An M.2 drive lies chips down over a metal floor, and this piece carries 8 W across the gap. The same piece is used again above the drive, to back a bare board. Sizes in mm, x from the tray's open end.

- Floor to card: 2.55. Chips are 1.2 to 1.5 high, to be pressed with 10 to 30% squeeze.
- Flat floor: x 4 to 102.7, 20.6 wide.
- Round seats, 5.5 across, stand up from the floor on the centreline at x 26, 38, 56 and 76.
- A mark in the floor, 8.4 or more from the centreline, must stay in sight.
- Second place: 2.24 between card and lid, shared with a fixed layer 1.0 thick. A screw head 5 across may stand at any of the same four x positions.
- Two per tray: 100,000 a year.

Chips of different heights need something soft that conducts, so I take ceramic-filled silicone gap-filler sheet, die-cut.

The gap over the chips runs from 1.35 down to 1.05 mm. A 1.0 mm sheet would not touch them, and a 2.0 mm sheet would be squeezed 33 to 48%. At 1.5 mm the squeeze is 10 to 30%. In the second place, 1.5 on top of the 1.0 mm layer makes 2.5 mm in 2.24 mm, again 10%.

The pad is 97 mm long and starts at x 5.5, so it ends at 102.5, on the flat floor. A width of 16 mm leaves the mark uncovered by 0.4 mm. Four 6.5 mm holes clear the seats by 0.5 mm all round, and in the upper place they clear the screw head. The narrowest web is 4.75 mm, enough to handle the pad without tearing. Corners are rounded 1 mm.

The part in FreeCAD (millimetres):

```python
"""Floor pad. Here x = 0 is the pad's front end, which lies 5.5 from the tray's open end."""

import FreeCAD as App
import Part
from FreeCAD import Vector

CARD_TONGUE = 4
CARD_LENGTHS = (30, 42, 60, 80, 110)
PAD_X = 5.5
PAD_W = 16
PAD_R = 1
PAD_HOLE = 6.5
FLOOR_PAD_L, FLOOR_PAD_T = 97, 1.5
SEATS = [length - CARD_TONGUE for length in CARD_LENGTHS]

pad = Part.makeBox(FLOOR_PAD_L, PAD_W, FLOOR_PAD_T, Vector(0, -PAD_W / 2, 0))
corners = [e for e in pad.Edges if e.BoundBox.ZLength > FLOOR_PAD_T / 2]
pad = pad.makeFillet(PAD_R, corners)

holes = [
    Part.makeCylinder(PAD_HOLE / 2, FLOOR_PAD_T + 2, Vector(x - PAD_X, 0, -1))
    for x in SEATS[:-1]
]
pad = pad.cut(holes)

result = pad
Part.show(result)
```
